A welding clamp's arm swings on this pin, which spans two cheeks of a steel body. Datum: the pin's axis and the outer face of the upper cheek.

- Cheeks: 44 mm over their outer faces, 27.2 mm between them, bored 18 mm. The upper bore has a 1 mm chamfer at its mouth.
- Between them: the arm's hardened sleeve, 25 mm long, with an 18 mm bore.
- The pin must not turn. A pad on the upper cheek, 2 mm high, offers a straight edge 14.2 mm from the axis.
- Below, a cap 22 mm across and 4 mm thick keeps the pin in, with a countersunk M6 x 12 screw. It must not squeeze the cheeks together.
- Load: 44 kN across the pin at worst, 9 kN in each cycle.
- Fitted from above; 1,500 a year.

Half of 44 kN goes to each cheek. From the cheek's middle to the middle of half the sleeve is 11.5 mm, so the pin bends under 22,000 x 11.5 / 573 mm³ = 440 MPa. That asks for a hardened steel: 42CrMo4, turned, hardened to about 50 HRC and ground to 17.97 mm.

The head is 35 mm across and 3 mm thick. It has to be this wide to carry a useful flat: milled 14 mm from the axis, the flat is 21 mm long and stops against the pad after 0.2 mm. A 0.8 mm radius under the head eases the corner, and the chamfer of the upper bore clears it.

The shank is 44.2 mm long, 0.2 mm more than the cheeks, so the cap clamps on the pin and the cheeks stay free. The M6 thread is 9.5 mm deep for the 8 mm of screw that enters it.

CAD program (CadQuery, mm):

```python
"""Pivot pin."""

from math import radians, tan
import cadquery as cq

FIT = 0.03
HEAD_T = 44
PIVOT_D = 18
PIN_HEAD_D = 35
PIN_HEAD_T = 3
PIN_FLAT = 14
CAP_SCREW_D = 6
PIN_TAP = 9.5
PIN_DRILL = 12
HEAD_EDGE = 0.8
PIN_L = HEAD_T + 0.2  # the cap clamps on the pin, not on the cheeks


def revolved(*profile):
    """A solid of revolution about z, from (radius, z) corners."""
    return cq.Workplane("XZ").polyline(profile).close().revolve(360, (0, 0), (0, 1))


def tapped(d, core, depth, drilled, mouth=None, angle=90):
    """The room of a blind tapped hole, from z = 0 down: countersink, thread, tap drill and its point."""
    mouth = mouth or d + 0.6
    sunk = (mouth - d) / 2 / tan(radians(angle / 2))
    return revolved((0, 0), (mouth / 2, 0), (d / 2, -sunk), (d / 2, -depth), (core / 2, -depth), (core / 2, -drilled), (0, -drilled - core / 2 / tan(radians(70))))


pin = (
    cq.Workplane("XY")
    .circle(PIN_HEAD_D / 2)
    .extrude(PIN_HEAD_T)
    .faces(">Z")
    .edges()
    .chamfer(HEAD_EDGE)
    .faces("<Z")
    .workplane()
    .circle((PIVOT_D - FIT) / 2)
    .extrude(PIN_L)
    .faces("<Z")
    .edges()
    .chamfer(HEAD_EDGE)
    .faces("|Z")
    .faces(">Z[-2]")
    .edges(cq.selectors.RadiusNthSelector(0))
    .fillet(HEAD_EDGE)
)
flat = cq.Workplane("YZ", origin=(-PIN_FLAT, 0, 0)).rect(2 * PIN_HEAD_D, 3 * PIN_L).extrude(-PIN_HEAD_D)
screw = tapped(CAP_SCREW_D, 5, PIN_TAP, PIN_DRILL).rotate((0, 0, 0), (1, 0, 0), 180).translate((0, 0, -PIN_L))

result = pin.cut(flat).cut(screw)
```
